Where a round 7 mm cable leaves a motor's plastic covers, something must keep splashes and oil mist out and save the jacket from the hole's edge. The hole is 9 mm in a wall 1.8 mm thick, and the piece is pushed in from outside by hand. Behind the wall, a ring crimped on the cable takes all pull, and its flange lies 1.2 mm from the wall's inner face; in front, a flat surface runs 6.1 mm from the hole's middle. Each motor has two such outlets, which makes 40,000 a year.

Rubber can seal both hole and cable if it is squeezed between them, so I size the neck by that. Moulded, it is 9.2 mm outside with a 6.6 mm bore, a wall of 1.3. Hole and cable leave it (9 - 7) / 2 = 1.0 mm, a squeeze of 23%. NBR bears the oil.

The neck is 1.8 mm long, like the wall, with a rim at each end. The outer one, 11 mm across and 1.6 thick, stops the push and clears the flat surface by 0.6 mm. The inner one has to pass the hole, so it is smaller, 10.4 mm, and rounded at its leading edge. It stands only 0.7 over the hole's edge, enough to snap behind it because the crimped ring takes the pull. At 1.2 mm thick it just fills the space up to that ring.

The mould parts at the outer rim's shoulder, and the inner rim strips out of the cavity.

CAD program (build123d, mm):

```python
"""Cable bush."""

import math
from build123d import *

CAST_FILLET = 1.2
BUSH_NECK_H = 1.8
BUSH_OUTER = (11, 1.6)
BUSH_INNER = (10.4, 1.2)
BUSH_NECK_D, BUSH_BORE = 9.2, 6.6  # as moulded: hole and cable squeeze the neck's wall from 1.3 to 1


def half_section(points, rounded=(), radius=CAST_FILLET):
    """The section to revolve about z through (r, z) points; the corners whose numbers are in rounded get the radius."""
    with BuildSketch(Plane.XZ) as section:
        with BuildLine():
            Polyline(*points, close=True)
        make_face()
        if rounded:
            fillet([v for v in section.vertices() if any(math.dist((v.X, v.Y), points[k]) < 1e-6 for k in rounded)], radius)
    return section.sketch


bore, neck = BUSH_BORE / 2, BUSH_NECK_D / 2
(outer, out), (inner, back) = BUSH_OUTER, BUSH_INNER
with BuildPart() as bush:  # as moulded; z = 0 is the wall's outer face, +z is outside
    revolve(half_section([(bore, out), (outer / 2, out), (outer / 2, 0), (neck, 0), (neck, -BUSH_NECK_H), (inner / 2, -BUSH_NECK_H),
                          (inner / 2, -BUSH_NECK_H - back), (bore, -BUSH_NECK_H - back)], rounded=(1, 6), radius=0.8))

result = bush.part
```
